Where a robot's wrist bolts to its forearm, a part is missing between two bores. It has to centre the wrist on the forearm, back up a bearing, and keep the wrist's grease out of the dry forearm, both along the shaft and round the outside.

Zero is the joint face, plus is towards the wrist. The forearm has a recess 62 mm across and 8 mm deep. The wrist's bore is also 62 mm and holds a ball bearing, 62 mm outside, whose rear face is at +55. Only its outer ring may be touched. It pushes back with up to about 400 N; leave it 0.1 mm of end play.

The shaft is 34 mm thick up to +41 and 32 mm, ground, from there to the bearing. It turns at up to 2,700 rpm. Yearly need: 1,500.

One turned ring can do all three jobs. It is made from C45 steel tube, 61.96 mm outside, so it slides into both 62 mm bores and lines them up. It runs from −7.9 to +55, which leaves the 0.1 mm of play.

Against the grease there are two barriers. Round the outside, a groove 2.8 mm wide and 58.8 mm across holds a 58 × 2 O-ring at +8, inside the wrist's bore. The gap squeezes its cord from 2 to 1.6 mm. Along the shaft, a 47 mm seat near the front takes a 32 × 47 × 7 lip seal, which rests against a 4 mm land bored to 42 mm. The lip runs on the ground 32 mm track.

Elsewhere the bore is 54 mm, clear of the shaft, with a 4 mm wall that thins to 2.4 mm under the groove. The front end is opened to 54 mm too, so the rim bears only on the bearing's outer ring.

CAD program (CadQuery, mm):

```python
"""Neck sleeve. Centres the wrist on the forearm, backs the tube's bearing, and shuts the wrist's bath with a shaft seal and an O-ring.

z runs along the shaft towards the wrist; the joint face, zero in the brief, lies at z = 866.
"""

import cadquery as cq

FOREARM_LENGTH = 1016
PLAY = 0.04
BEARINGS = {"6206": (30, 62, 16)}
TUBE_SEAL = (32, 47, 7)
NECK_RING = (58, 2)
BACK_BEVEL = 78.5  # from the cone's apex to the face that lies on the shim
SHIM = 0.5  # picked in steps of 0.05 to set each mesh
NECK_FLOAT = 0.1
WRIST_JOINT = -150
FOREARM_END = FOREARM_LENGTH + WRIST_JOINT
NECK_PILOT = 8

NECK_BEARING = FOREARM_LENGTH - BACK_BEVEL - SHIM - BEARINGS["6206"][2]
NECK_RING_AT = FOREARM_END + 8

start, outside, cord = FOREARM_END - NECK_PILOT + NECK_FLOAT, BEARINGS["6206"][1], NECK_RING[1]
seal = NECK_BEARING - 2 - TUBE_SEAL[2]
chamfer = 0.3

rim = (outside - PLAY) / 2
groove = (outside - 1.6 * cord) / 2

# Half section: the outside with its O-ring groove, then the bore with its seal seat
sleeve = (
    cq.Workplane("XZ")
    .polyline([
        (rim, start),
        (rim, NECK_RING_AT - 0.7 * cord),
        (groove, NECK_RING_AT - 0.7 * cord),
        (groove, NECK_RING_AT + 0.7 * cord),
        (rim, NECK_RING_AT + 0.7 * cord),
        (rim, NECK_BEARING),
        (54 / 2, NECK_BEARING),
        (54 / 2, NECK_BEARING - 1.5),
        (TUBE_SEAL[1] / 2, NECK_BEARING - 1.5),
        (TUBE_SEAL[1] / 2, seal),
        (42 / 2, seal),
        (42 / 2, seal - 4),
        (54 / 2, seal - 4),
        (54 / 2, start),
    ])
    .close()
    .revolve(360, (0, 0, 0), (0, 1, 0))
)

# Each square proud edge is chamfered: both ends, the groove, the seal seat's mouth and the lip behind the seal
result = (
    sleeve
    .faces("<Z or >Z").edges().chamfer(chamfer)
    .edges(cq.selectors.RadiusNthSelector(-1))
    .filter(lambda e: abs(e.Center().z - NECK_RING_AT) < cord)
    .chamfer(chamfer)
    .edges(cq.selectors.RadiusNthSelector(1))
    .filter(lambda e: e.Center().z > seal + 1)
    .chamfer(chamfer)
    .edges(cq.selectors.RadiusNthSelector(0)).chamfer(chamfer)
)
```
